Servo motor shaft, 2,000 a year, 4500 rpm. Stations are in mm behind the mounting face.

- -20 to 0: customer's end, 9 k6, plain, M3 centre thread. Belt pull 200 N at -10.
- 1.3 to 9.3: front bearing, bore 10, pressed on. Its inner ring is 13.7 across; a fixed seal lies outside that. Bearing centres are at 5.3 and 108.
- 18.6 to 58.6: two rotor cores, bore 12, bonded, keyway 4 wide; 2 N m peak. They slide on from the rear.
- 70 to 83: brake hub, bore 10, keyway 3 wide; 2 N m. It must slide 1 mm forward for setting.
- 104.5 to 111.5: rear bearing, bore 8, pressed on and held both ways with a 0.2 mm shim. A fixed ring of 12 mm bore stands in front.
- 116: encoder, taper 1:3 from 6.5 mm, with an M4 stud reaching 13 deep.

The diameters step down from a 15 mm collar, so the cores, hub and rear bearing go on from the rear and the front bearing from the front.

Bending peaks at the front bearing. At the relief there, 9.7 mm across, it is 32 × 2,976 N mm / (π × 9.7³) = 33 MPa. 42CrMo4 bar bought quenched and tempered has plenty in hand and needs no heat treatment that could warp it. It is turned, two keyseats are milled, and the five seats are ground between centres; reliefs 1.2 mm wide let the wheel run out.

The front bearing stops on a 12.5 mm shoulder, below its 13.7 mm inner ring, so the seal runs free. The rear one stops on a 9.9 mm neck, and a groove behind it takes an 8 mm circlip.

The hub's key is the busiest: 2 N m / 5 mm = 400 N on 5 × 1.2 mm, or 67 MPa. Its seat starts at 69, for the 1 mm of setting travel.

The model, in build123d:

```python
"""Shaft."""

from math import radians, tan
from build123d import *

EDGE, LEAD_IN = 0.3, 0.5
PITCH = {2.5: 0.45, 3: 0.5, 4: 0.7}
DRILL_POINT, DRILL_PAST = 140, 1.6  # point angle; pitches drilled past a thread
FRONT_BEARING, FRONT_BEARING_Y = (10, 26, 8, 13.7, 22.6, 4.8), 1.3  # 6000-2RS, floating
REAR_BEARING, REAR_BEARING_Y = (8, 22, 7, 11.6, 18.6, 4), 104.5  # 608-2RS, fixed
BEARING_GRIP = 0.006
SHIELD_Y = 103
PILOT_L = 4
STACK_Y = 18.6
SHEET_T = 0.5
SHEETS = 80
STACK_L = SHEETS * SHEET_T
STACK_END_Y = STACK_Y + STACK_L
CORE_BORE = 12
CORE_KEY, HUB_KEY, SEAT_BOND = (4, 32, 2.5, 1.8), (3, 8, 1.8, 1.4), 0.02
FACE_Y = SHIELD_Y - PILOT_L
BRAKE_SEAT_Y = FACE_Y + 1  # the floor of the recess that centres the brake
BRAKE_GAP = 0.2
BRAKE_L = 18
ARMATURE_T = 2.5
LEAF_T = 0.3
HUB_BORE = 10
HUB_L = 13
HUB_FLANGE_T = 2.5
HUB_TRAVEL = 1
HUB_COLLAR_L = 6.5
BRAKE_Y = BRAKE_SEAT_Y - BRAKE_L
ARMATURE_Y = BRAKE_Y - BRAKE_GAP - ARMATURE_T
HUB_Y = ARMATURE_Y - LEAF_T - HUB_FLANGE_T - HUB_COLLAR_L
SHAFT_D, SHAFT_K6, SHAFT_L, SHAFT_EDGE, CENTRE_SINK = 9, 0.005, 20, 0.5, 3.8
CENTRE_THREAD = 9
ABUTMENT_D, ABUTMENT_L, COLLAR_D, WAIST_D, NECK_D, TAIL_D = 12.5, 2, 15, 11.8, 9.9, 7.96
RELIEF_W, RELIEF_DEPTH = 1.2, 0.15  # run-outs for the grinding wheel
TAIL_GROOVE_D, TAIL_GROOVE_W, TAIL_CLIP_T = 7.6, 0.9, 0.8  # DIN 471 circlip 8 x 0.8
TAIL_SHIM = (8, 14, 0.2)  # DIN 988, chosen from 0.1 to 0.4 to take out the end play
TAIL_Y = 116
REAR_BEARING_END = REAR_BEARING_Y + REAR_BEARING[2]
TAIL_CLIP_Y = REAR_BEARING_END + TAIL_SHIM[2]
TAIL_GROOVE = (TAIL_CLIP_Y + TAIL_CLIP_T - TAIL_GROOVE_W, TAIL_CLIP_Y + TAIL_CLIP_T)
TAPER_D, TAPER_SMALL, TAPER_L, TAPER_DEPTH, TAPER_THREAD = 6.5, 5.5, 3, 7.4, 10  # encoder seat 1:3 with M4


def half_section(points):
    """The half section of a round piece, from (diameter, z) corners."""
    with BuildSketch(Plane.XZ) as section:
        with BuildLine():
            Polyline([(d / 2, z) for d, z in points], close=True)
        make_face()
    return section.sketch


def ring_section(bore, outside, start, end):
    return half_section([(bore, start), (outside, start), (outside, end), (bore, end)])


def point_length(d):
    return d / 2 / tan(radians(DRILL_POINT / 2))


def tapped_hole(d, depth):
    """A blind thread with its core hole, from the origin toward -z."""
    core, drilled = d - PITCH[d], depth + DRILL_PAST * PITCH[d]
    with BuildPart() as hole:
        revolve(half_section([(0, 0), (d, 0), (d, -depth), (core, -depth), (core, -drilled),
                              (0, -drilled - point_length(core))]), Axis.Z)
    return hole.part


def from_front(points, z):
    return [Location((x, y, z), (180, 0, 0)) for x, y in points]


OUTPUT_SEAT = (SHAFT_D + SHAFT_K6, 0, -SHAFT_L)
FRONT_JOURNAL = (FRONT_BEARING[0] + BEARING_GRIP, FRONT_BEARING_Y + FRONT_BEARING[2], 0)
CORE_SEAT = (CORE_BORE - SEAT_BOND, STACK_Y, STACK_END_Y)
HUB_SEAT = (HUB_BORE - SEAT_BOND, HUB_Y - HUB_TRAVEL, HUB_Y + HUB_L)
REAR_JOURNAL = (REAR_BEARING[0] + BEARING_GRIP, REAR_BEARING_Y, REAR_BEARING_END)
SHAFT_SEATS = [OUTPUT_SEAT, FRONT_JOURNAL, CORE_SEAT, HUB_SEAT, REAR_JOURNAL]
SHAFT_RELIEFS = [(d - 2 * RELIEF_DEPTH, *((shoulder, shoulder + RELIEF_W) if end > shoulder else (shoulder - RELIEF_W, shoulder)))
                 for d, shoulder, end in SHAFT_SEATS]
KEYSEATS = [(CORE_KEY, CORE_BORE / 2 - CORE_KEY[2], STACK_Y + STACK_L / 2), (HUB_KEY, HUB_BORE / 2 - HUB_KEY[2], HUB_Y + HUB_L / 2)]


def shaft_outside(stock=0):
    """Corners of the shaft before and behind its collar, without grooves; stock lies on the ground diameters."""
    output, front, core, hub, rear = [seat[0] + stock for seat in SHAFT_SEATS]
    abutment, (_, hub_start, hub_end) = FRONT_JOURNAL[1], HUB_SEAT
    before = [(SHAFT_D - 2 * SHAFT_EDGE, -SHAFT_L), (output, SHAFT_EDGE + stock / 2 - SHAFT_L), (output, 0),
              (front - EDGE, 0), (front, LEAD_IN), (front, abutment), (ABUTMENT_D, abutment),
              (ABUTMENT_D, abutment + ABUTMENT_L), (COLLAR_D, abutment + 2 * ABUTMENT_L)]
    behind = [(COLLAR_D, STACK_Y), (core, STACK_Y), (core, STACK_END_Y), (WAIST_D, STACK_END_Y + LEAD_IN),
              (WAIST_D, hub_start), (hub, hub_start), (hub, hub_end), (NECK_D, hub_end + LEAD_IN), (NECK_D, REAR_BEARING_Y),
              (rear, REAR_BEARING_Y), (rear, REAR_BEARING_END), (TAIL_D, TAIL_GROOVE[0]),
              (TAIL_D, TAIL_Y - LEAD_IN), (TAIL_D - EDGE, TAIL_Y)]
    return before, behind


before, behind = shaft_outside()
centre_thread, encoder_thread = tapped_hole(3, CENTRE_THREAD), tapped_hole(4, TAPER_DEPTH + TAPER_THREAD)
with BuildPart() as shaft:
    revolve(half_section([(0, -SHAFT_L), *before, *behind, (0, TAIL_Y)]), Axis.Z)
    for root, start, end in [*SHAFT_RELIEFS, (TAIL_GROOVE_D, *TAIL_GROOVE)]:
        revolve(ring_section(root, COLLAR_D, start, end), Axis.Z, mode=Mode.SUBTRACT)
    for (width, length, *_), floor, middle in KEYSEATS:
        with BuildSketch(Plane.YZ.offset(floor)):
            with Locations((0, middle)):
                SlotOverall(length, width, rotation=90)
        extrude(amount=width, mode=Mode.SUBTRACT)
    # Centre hole with its 60 degree cone
    revolve(half_section([(0, -SHAFT_L), (CENTRE_SINK, -SHAFT_L), (0, CENTRE_SINK / 2 / tan(radians(30)) - SHAFT_L)]),
            Axis.Z, mode=Mode.SUBTRACT)
    with Locations(from_front([(0, 0)], -SHAFT_L)):
        add(centre_thread, mode=Mode.SUBTRACT)
    # Encoder seat
    revolve(half_section([(0, TAIL_Y), (TAPER_D, TAIL_Y), (TAPER_SMALL, TAIL_Y - TAPER_L), (TAPER_SMALL, TAIL_Y - TAPER_DEPTH),
                          (0, TAIL_Y - TAPER_DEPTH - point_length(TAPER_SMALL))]), Axis.Z, mode=Mode.SUBTRACT)
    with Locations((0, 0, TAIL_Y)):
        add(encoder_thread, mode=Mode.SUBTRACT)

result = shaft.part
```
